The lift motor of a robot stands upright over an open cast link, with its shaft pointing down into the belt drive. Design what it stands on. The belt is tensioned by shifting the motor along x.

Datum: shaft axis at nominal position, on the link's top face.

- M4 threads in the link at (±22, ±37).
- Motor: 60 mm square, pilot 50 mm and 2.5 mm high, four holes for M5 on a 70 mm circle at 45°, screwed from above. Its shaft is 30 mm long and carries a pulley that reaches 21 mm below the link's face.
- Take-up: ±1.5 mm.
- Neighbours stand 34 mm behind the axis and 37 mm in front.
- Belt pull on the shaft 160 N; motor 1.4 kg, shaken at up to 50 m/s².
- 1,500 a year, under a cover.

The motor's screws come from above, so the plate itself has to hold their threads. That decides for steel: 5 mm of S235 gives an M5 screw one diameter of thread. It also leaves 25 mm of shaft below the link's face, 4 mm past the pulley's end.

The outline, 64 × 88 mm, is laser-cut and zinc-plated, and the four M5 holes are tapped. It ends 32 mm behind the axis, so 2 mm remain to the neighbour there, and 0.5 mm with the motor drawn fully back.

Four slots, 4.5 mm wide with 3 mm between their end centres, give the take-up. At y = ±37 a 9 mm washer clears the motor body by 2.5 mm. The pilot hole is 50.4 mm, loose enough to laser, since belt tension sets the position anyway.

Four M4 screws at about 4 kN and a friction of 0.15 hold 2.4 kN. Belt and shaking together ask 160 + 70 = 230 N.

CAD program (build123d, mm):

```python
"""J3 motor plate."""

import math
from build123d import *

def polar(r, *angles, x=0):
    return [(x + r * math.cos(math.radians(a)), r * math.sin(math.radians(a))) for a in angles]


def bolt_circle(d, count, first=0, x=0):
    return polar(d / 2, *(first + 360 * k / count for k in range(count)), x=x)


def both_sides(y, *xs):
    return [(x, side * y) for x in xs for side in (1, -1)]


CLEAR = {3: 3.4, 4: 4.5, 5: 5.5, 10: 11}
PLATE_R = 4
PILOT_PLAY = 0.4
ADJUST = 3  # belt take-up in the plate's slots, end to end
FRAME_60 = dict(square=60, pilot=50, circle=70, screw=5, shaft=14, reach=30, flange=6)
RAIL_Y, PLATE_W = 37, 88
J3_PLATE = (64, 5)
J3_SLOTS = both_sides(RAIL_Y, -22, 22)


def disc(d, z0, z1, at=((0, 0),), mode=Mode.ADD, on=Plane.XY):
    with Locations(*(on.location * Pos(x, y, (z0 + z1) / 2) for x, y in at)):
        Cylinder(d / 2, abs(z1 - z0), mode=mode)


def bore(d, z0, z1, at=((0, 0),), on=Plane.XY):
    disc(d, z0, z1, at, Mode.SUBTRACT, on)


def slab(w, h, z0, z1, r=0, at=((0, 0),), mode=Mode.ADD, on=Plane.XY, taper=0):
    with BuildSketch(on.offset(z0)) as s:
        with Locations(*at):
            RectangleRounded(w, h, r) if r else Rectangle(w, h)
    extrude(s.sketch, abs(z1 - z0), dir=on.z_dir * math.copysign(1, z1 - z0), taper=taper, mode=mode)


def slots(at, depth):
    with BuildSketch() as s:
        with Locations(*at):
            SlotCenterToCenter(ADJUST, CLEAR[4])
    extrude(s.sketch, depth, mode=Mode.SUBTRACT)


def motor_screws(frame):
    return bolt_circle(frame["circle"], 4 if frame is FRAME_60 else 2, 45)


def motor_holes(frame, at, t):
    bore(frame["pilot"] + PILOT_PLAY, 0, t)
    bore(frame["screw"], 0, t, motor_screws(frame))
    slots(at, t)


length, t = J3_PLATE
with BuildPart() as p:
    slab(length, PLATE_W, 0, t, PLATE_R)
    motor_holes(FRAME_60, J3_SLOTS, t)

result = p.part
```
